We have a 20 mm guide shaft standing upright on an 8 mm aluminium base plate, held only by a screw from below. It needs a support that keeps it square.

From the base's top: a deck bush, 32 mm in diameter, comes down round the shaft and stops with its lower end at 35 mm. A rubber ring, 3 mm thick and 30 mm across, lies under it, and your part must carry that ring. The base has four M5 threads on a 42 mm circle round the shaft. The washer of another screw comes within 30 mm of the shaft's centre.

The shaft is pushed sideways by 100 N at 175 mm above the base. If the lift overruns, the bush presses down on the rubber with 1.5 kN. There are four per robot and 400 robots a year. It stays dry.

The job is to turn a side push into a couple that the base can take: 100 N at 175 mm, about 18 N m. A tall, close bore does it. The height is given by the bush's lowest point less the rubber, 35 − 3 = 32 mm, and I use all of it.

The part is turned from 6061 bar, so that the bore of 20.02 mm comes out square to the flange. The flange is 54 mm wide and 8 mm thick; it spreads the moment and stays inside the 30 mm radius. It has four 5.5 mm holes on the 42 mm circle.

Above it a boss of 30 mm matches the rubber ring. Inside its chamfers the end face has about 310 mm², so an overrun of 1.5 kN presses it with only about 5 MPa. It stays dry, so the aluminium is left bare.

CAD program (OpenSCAD, mm):

```openscad
// Guide socket.

$fn = 96;

HOUSING_D = 54;
HOUSING_PCD = 42;
SHAFT_D = 20;
SOCKET_D = 30;
SOCKET_H = 32;
SOCKET_FLANGE = 8;
CLEAR = 5.5;  // M5 clearance hole
CHAMFER = 0.5;
eps = 0.01;

bore = SHAFT_D / 2 + 0.01;
boss = SOCKET_D / 2;

module bolt_circle(d, count = 4, start = 45) {
    for (k = [0 : count - 1])
        rotate([0, 0, start + 360 * k / count])
            translate([d / 2, 0, 0])
                children();
}

module socket() {
    difference() {
        // (radius, z) corners, revolved about z
        rotate_extrude()
            polygon([
                [bore, 0],
                [HOUSING_D / 2, 0],
                [HOUSING_D / 2, SOCKET_FLANGE - CHAMFER],
                [HOUSING_D / 2 - CHAMFER, SOCKET_FLANGE],
                [boss, SOCKET_FLANGE],
                [boss, SOCKET_H - CHAMFER],
                [boss - CHAMFER, SOCKET_H],
                [bore + CHAMFER, SOCKET_H],
                [bore, SOCKET_H - CHAMFER]
            ]);

        bolt_circle(HOUSING_PCD)
            translate([0, 0, -eps])
                cylinder(d = CLEAR, h = SOCKET_FLANGE + 2 * eps);
    }
}

socket();
```
